Outer skin for the left flank of a delivery robot. It keeps out rain and spray and gives the robot its smooth side.

- Datum: centre plane (x to the left), middle axle (y forward), floor (z).
- Front shell: it ends at y = 187.4, and the surface runs on from it; there x = 262.5 at z = 490.
- Rear shell: lies inside this skin from y = −215 backward; the joint should look closed.
- Foam seal along the top, behind z = 623 to 637.
- Fixings: two M4 screws driven forward from the rear at (x 240, z 440) and (x 210, z 266), heads 7 mm across; one M5 from below at x 172, y 95.
- A round 22 mm spigot sits on the front joint at z = 577.
- Tyres rise to z = 201 beneath it, and the covers of the steering drives to z = 230.6.
- Sun, rain, knocks from passers-by.
- 50 a year.

A skin about 450 mm long and 400 mm high, fifty times a year, doesn't pay for an injection mould. I form it from 3 mm ASA, which stands sunlight, trim it on a router and paint it.

Flat sheet of that size would drum and flap. The side is therefore crowned both ways, and all edges but the front one turn inward. The lower edge curls under with a 40 mm radius. It stops at 84°, which leaves 6° of draft for a form that pulls sideways, and it stays 30 mm above the tyres. The steering covers come much closer: the edge's inner end is at z = 232.3, which leaves 1.7 mm above them at full bump. A panel whose lower edge hangs more than 1 mm low mustn't be fitted. The top and rear edges have bevelled returns. The rear one stops 0.8 mm from the dark shell, so the joint looks closed, and the top one bears on the seal.

Formed sheet holds no threads, so blocks bonded behind it take the screws. Two 9 mm holes in the rear return let the M4 heads pass. The front edge leaves 0.8 mm to the front shell and carries one half of a 24 mm hole for the spigot.

The part in build123d (millimetres):

```python
"""Left panel. Here x points right, so the finished panel lies at negative x."""

import math
from functools import cache
from build123d import *

SIDE_R, END_R = 3200, 1000
WALL = 3  # formed shells and printed covers
GAP = 0.8  # between neighbouring shells
WHITE_PLAN = (268, 337, -380, 95)
DARK_PLAN = (258, 321, -358, 102)
BELLY_Z, BELLY_R, SHOULDER_R = 490, 1150, 3600  # the white shells' widest line, and their crown below and above it
TUCK, CURL, CURL_R = 11.2, 84, 40  # they lean in by TUCK, then curl under
WHITE_TOP, WHITE_CORNER = 637, 54
SEAM_Y = 187
SIDE_EDGE = ((-275, 583), (-272, 420), (-246, 205))  # rear edge of a side panel (y, z)
DARK_TOP = 652
STEP_Z = (446, 468)  # the rear panel steps out between these heights
TAIL_ROWS = ((238, 188, -297), (262, 206, -308), (290, 218, -312), (330, 227, -315), (385, 235, -317), (STEP_Z[0], 239, -318))  # z, half width, rear
TAIL_CORNER, BELLY_FRONT = 40, 274
FITTING_Z, FITTING_HOLES = 577, (44, 24)  # stop button and flag socket, both on the seam
PANEL_SCREWS = ((240, 440), (210, 266))  # x, z at the side panels' rear edges
UP = (0, 0, 1)
DOWN = (0, 0, -1)
LEFT = (-1, 0, 0)
AHEAD = (0, 1, 0)
ON_BASE = (Align.CENTER, Align.CENTER, Align.MIN)
CUT, KEEP = Mode.SUBTRACT, Mode.INTERSECT


def sin(degrees):
    return math.sin(math.radians(degrees))


def cos(degrees):
    return math.cos(math.radians(degrees))


def steps(first, last, count):
    return [first + (last - first) * k / (count - 1) for k in range(count)]


def facing(at, way):
    """The place at a point whose z points that way."""
    return Plane(at, z_dir=way).location


def block(xs, ys, zs, mode=Mode.ADD):
    """A box between two values on each axis; one number stands for minus and plus itself."""
    spans = [sorted(s) if isinstance(s, tuple) else (-s, s) for s in (xs, ys, zs)]
    with Locations(tuple(s[0] for s in spans)):
        Box(*(s[1] - s[0] for s in spans), align=Align.MIN, mode=mode)


def boss(d, length, points, way=UP, mode=Mode.ADD):
    with Locations(*[facing(p, way) for p in points]):
        Cylinder(d / 2, length, align=ON_BASE, mode=mode)


def drill(d, depth, points, way=DOWN, lead=0.0):
    """Holes from these points; lead is the width of a 45 degree lead-in or countersink."""
    boss(d, depth, points, way, CUT)
    if lead:
        with Locations(*[facing(p, way) for p in points]):
            Cone(d / 2 + lead, d / 2, lead, align=ON_BASE, mode=CUT)


def along(x):
    """The plane at x with y and z as its axes; it faces right."""
    return Plane.YZ.offset(x)


def largest(shape):
    return max(shape.solids(), key=lambda s: s.volume)


def plan_arcs(size, inset=0.0):
    """The right half of a plan, from front to rear, as five arcs (centre, radius, first angle, last angle)."""
    half, front, rear, corner = size
    side, ends = Vector(half - SIDE_R, 0), []
    for end, way in ((Vector(0, front - END_R), 1), (Vector(0, rear + END_R), -1)):
        a, b, line = SIDE_R - corner, END_R - corner, end - side
        foot = (a * a - b * b + line.length**2) / (2 * line.length)
        centre = side + line.normalized() * foot + Vector(-line.Y, line.X).normalized() * way * math.sqrt(a * a - foot * foot)
        ends.append((end, centre, *(math.degrees(math.atan2(v.Y, v.X)) for v in (centre - end, centre - side))))
    (nose, front_corner, a, b), (tail, rear_corner, d, c) = ends
    arcs = (nose, END_R, 90, a), (front_corner, corner, a, b), (side, SIDE_R, b, c), (rear_corner, corner, c, d), (tail, END_R, d, -90)
    return [(centre, radius - inset, first, last) for centre, radius, first, last in arcs]


def plan(size, z, inset=0.0):
    """A plan's outline at a height."""
    right = [[c + Vector(r * cos(t), r * sin(t), z) for t in steps(a, b, 3)] for c, r, a, b in plan_arcs(size, inset)]
    left = [[Vector(-p.X, p.Y, z) for p in arc[::-1]] for arc in right[::-1]]
    arcs = [(left[4][0], right[0][0], right[0][2]), *right[1:4], (right[4][0], right[4][2], left[0][2]), *left[1:4]]
    return Wire([Edge.make_three_point_arc(*arc) for arc in arcs])


def lofted(*bands):
    """One solid of several lofts, each starting where the one before ends."""
    sides = [face for band in bands for face in Shell.make_loft(band).faces()]
    return Solid(Shell([Face(bands[0][0]), *sides, Face(bands[-1][-1])])).fix()


@cache
def white_body(inset=0.0):
    """The belly that the front shell and the side panels are part of."""
    knee_in, knee_z = BELLY_R - (BELLY_R - CURL_R) * cos(TUCK), BELLY_Z - (BELLY_R - CURL_R) * sin(TUCK)
    curl = [(knee_z - (CURL_R - inset) * sin(a), knee_in - (CURL_R - inset) * cos(a)) for a in steps(CURL, TUCK, 7)]
    under = [(curl[0][0] - 32 * cos(CURL), curl[0][1] + 32 * sin(CURL)), curl[0]]
    belly = [(BELLY_Z - (BELLY_R - inset) * sin(a), BELLY_R - (BELLY_R - inset) * cos(a)) for a in steps(TUCK, 0, 5)]
    shoulder = [(BELLY_Z + h, inset + h * h / (2 * SHOULDER_R)) for h in (52, 104, 156)]
    return lofted(*[[plan(WHITE_PLAN, *row) for row in band] for band in (under, curl, belly + shoulder)])


@cache
def dark_body(inset=0.0):
    """The core that the rear panel is part of: narrow below the step, full above it."""
    low, high = STEP_Z[0] + 0.52 * inset, STEP_Z[1] + 0.62 * inset
    flank = Edge.make_spline([Vector(half, rear, z) for z, half, rear in TAIL_ROWS])
    more = lambda run, rise: inset * (math.hypot(1, run / rise) - 1)  # a leaning wall is thicker on the level
    between = [(p.Z, p.X - more(way.X, way.Z), p.Y + more(way.Y, way.Z)) for p, way in ((flank @ t, flank % t) for t in steps(0, 1, 19)[1:-1])]
    rows = [(TAIL_ROWS[0][0] + 0.4 * inset, *TAIL_ROWS[0][1:]), *between, (low, *TAIL_ROWS[-1][1:])]
    tail = [plan((half, BELLY_FRONT, rear, TAIL_CORNER), z, inset) for z, half, rear in [(215, *rows[0][1:]), *rows]]
    upper = [plan(DARK_PLAN, z, inset) for z in (high, DARK_TOP + 20)]
    return lofted(tail[:2], tail[1:], [tail[-1], upper[0]], upper)


@cache
def side_body(inset=0.0, front=SEAM_Y - GAP / 2):
    """The belly's right flank behind the seam, bevelled along its top and rear edges."""
    sections = []
    for x in (150, 280):
        top, back = WHITE_TOP + 0.5 * (252.5 - x) - 1.12 * inset, 0.3 * (x - 238) + 1.04 * inset
        (y0, z0), middle, low = ((y + back, z) for y, z in SIDE_EDGE)
        with BuildSketch(along(x)) as section:
            with BuildLine():
                crest = ThreePointArc((222, top - 1), (0, top + 2.7), (y0 + WHITE_CORNER - inset, top - 1))
                rear = ThreePointArc((y0, top - WHITE_CORNER + inset), middle, low)
                Spline(crest @ 1, rear @ 0, tangents=(crest % 1, rear % 0), tangent_scalars=(1.17, 1.17))
                Polyline(low, (222, low[1]), crest @ 0)
            make_face()
        sections.append(section.sketch)
    with BuildPart() as body:
        loft(sections)
        add(white_body(inset), mode=KEEP)
        block((165, 300), (-400, front), (200, 700), KEEP)
    return largest(body.part)


def side_panel(fitting_d):
    with BuildPart() as panel:
        add(side_body())
        block((170, 300), 400, (200, 700), KEEP)
        add(side_body(WALL, SEAM_Y + 20), mode=CUT)
        add(dark_body(-GAP), mode=CUT)
        drill(fitting_d, 30, [(275, SEAM_Y, FITTING_Z)], LEFT)
        drill(9, 60, [(x, -290, z) for x, z in PANEL_SCREWS], AHEAD)
    return panel.part


shape = side_panel(FITTING_HOLES[1])
plane = Plane.YZ

with BuildPart() as other:
    add(shape.mirror(plane))

result = other.part
```
